Needed 400 times a year, this is the left wall and front upright of a phone cabinet for dry rooms, and it stops and latches five doors. Measured from its outer face (x), the front (y) and the bench (z), the 112 mm high openings start at x = 20 with sills at z = 22, 154, 286, 418 and 550; shut doors have their free edge at x = 21.2 and their back at y = 9.2, and at mid-height a 16 mm wide lock cam reaches to x = 20.5 with its front at y = 11, pressing forward with 77 N when the door is pulled. Flush front bars, 20 mm high, end at x = 18 below each sill and above the top opening, where the joint is mitred from (2, 680) to (18, 664); floor and back flanges lie at x = 1.2, and rivet heads under the cabinet reach down to z = 0.9.

One sheet of 1 mm DC01 makes wall, upright, reveals and door stops; it is laser cut and folded, then powder coated with the welded cabinet. The front is 20 mm wide with 2 mm outside radii where hands pass.

Each reveal runs back to the door's rear face and turns 6.5 mm into the opening as a lip. The cam overlaps it by 6 mm, with 0.8 mm of play before coating. The 77 N acts 7 mm from the middle of the reveal's sheet; spread over 30 mm there it gives 77 x 7/(30 x 1²/6) = 108 MPa, below DC01's 140 MPa yield.

Notches 20.5 mm high between the reveals set the height of the 20 mm bars. A 15 mm flange turns under the wall as a foot and keeps the rivet heads off the bench.

The part in CadQuery (millimetres):

```python
"""Left side. Here x = 0 is the middle of the cabinet, and the wall's outer face is at x = -155."""

import cadquery as cq

WIDTH, HEIGHT, DEPTH = 310, 680, 200
COLUMNS, ROWS = 2, 5
OPENING_W, OPENING_H = 125, 112
BAR = 20
SHELL_T = 1
BEND_R = 1
FLANGE, RELIEF = 15, 1  # lap for spot welds, and the room left beside it
LAP_PLAY = 0.2  # under each flange, so that the jig sets the front; the electrodes close it
PLAY = 0.5
JAMB_DEPTH = 16
LIP = 6.5  # the door stop stands so far into the opening
DOOR_T = 1.2
RECESS = 8
PITCH_X, PITCH_Z = OPENING_W + BAR, OPENING_H + BAR
COLUMN_X = [(i - (COLUMNS - 1) / 2) * PITCH_X for i in range(COLUMNS)]
SHELL_BEND = BEND_R + SHELL_T
FOOT_Z, TOP_Z = SHELL_BEND, SHELL_BEND + HEIGHT  # the sides are folded under, and hold the front off the floor
HEAD_Z = TOP_Z - BAR
BAR_L = OPENING_W + 2 * SHELL_BEND
FLANGE_Y = DEPTH - SHELL_T - LAP_PLAY
FLANGE_FRONT, FLANGE_REAR = SHELL_BEND + RELIEF, FLANGE_Y - SHELL_BEND - RELIEF
MITRE_OUT = (-WIDTH / 2 + SHELL_BEND, TOP_Z - SHELL_BEND)
MITRE_IN = (COLUMN_X[0] - BAR_L / 2, HEAD_Z + SHELL_BEND)
LIP_Y = RECESS + DOOR_T

x = -WIDTH / 2
jamb_x = COLUMN_X[0] - OPENING_W / 2

# The side wall with its upright and door stop
# it laps the top's flange, as a shell in one piece would hit the brake's ram
wall = (
    cq.Workplane("XY", origin=(0, 0, FOOT_Z))
    .moveTo(x, DEPTH - SHELL_BEND)
    .lineTo(x, SHELL_BEND)
    .tangentArcPoint((SHELL_BEND, -SHELL_BEND))
    .lineTo(jamb_x - SHELL_BEND, 0)
    .tangentArcPoint((SHELL_BEND, SHELL_BEND))
    .lineTo(jamb_x, LIP_Y - BEND_R)
    .tangentArcPoint((BEND_R, BEND_R))
    .lineTo(jamb_x + LIP, LIP_Y)
    .lineTo(jamb_x + LIP, LIP_Y + SHELL_T)
    .lineTo(jamb_x + BEND_R, LIP_Y + SHELL_T)
    .tangentArcPoint((-SHELL_BEND, -SHELL_BEND))
    .lineTo(jamb_x - SHELL_T, SHELL_BEND)
    .tangentArcPoint((-BEND_R, -BEND_R))
    .lineTo(x + SHELL_BEND, SHELL_T)
    .tangentArcPoint((-BEND_R, BEND_R))
    .lineTo(x + SHELL_T, DEPTH - SHELL_BEND)
    .close()
    .extrude(MITRE_OUT[1] - FOOT_Z)
)

# Its folds are notched for the bars, which lie flush in it and take their height from it.
notches = (
    cq.Workplane("XZ", origin=(COLUMN_X[0], 0, FOOT_Z + HEIGHT / 2))
    .rarray(PITCH_X, PITCH_Z, 1, ROWS + 1)
    .rect(BAR_L, BAR + PLAY)
    .extrude(-JAMB_DEPTH)
)

mitre = (
    cq.Workplane("XZ")
    .polyline([MITRE_OUT, (MITRE_IN[0], MITRE_OUT[1]), MITRE_IN])
    .close()
    .extrude(-SHELL_T)
)

# the cabinet stands on this flange
flange = (
    cq.Workplane("XZ", origin=(0, FLANGE_REAR, 0))
    .moveTo(x, FLANGE)
    .lineTo(x, SHELL_BEND)
    .tangentArcPoint((SHELL_BEND, -SHELL_BEND))
    .lineTo(x + FLANGE, 0)
    .lineTo(x + FLANGE, SHELL_T)
    .lineTo(x + SHELL_BEND, SHELL_T)
    .tangentArcPoint((-BEND_R, BEND_R))
    .lineTo(x + SHELL_T, FLANGE)
    .close()
    .extrude(FLANGE_REAR - FLANGE_FRONT)
)

result = wall.cut(notches).cut(mitre).union(flange)
```
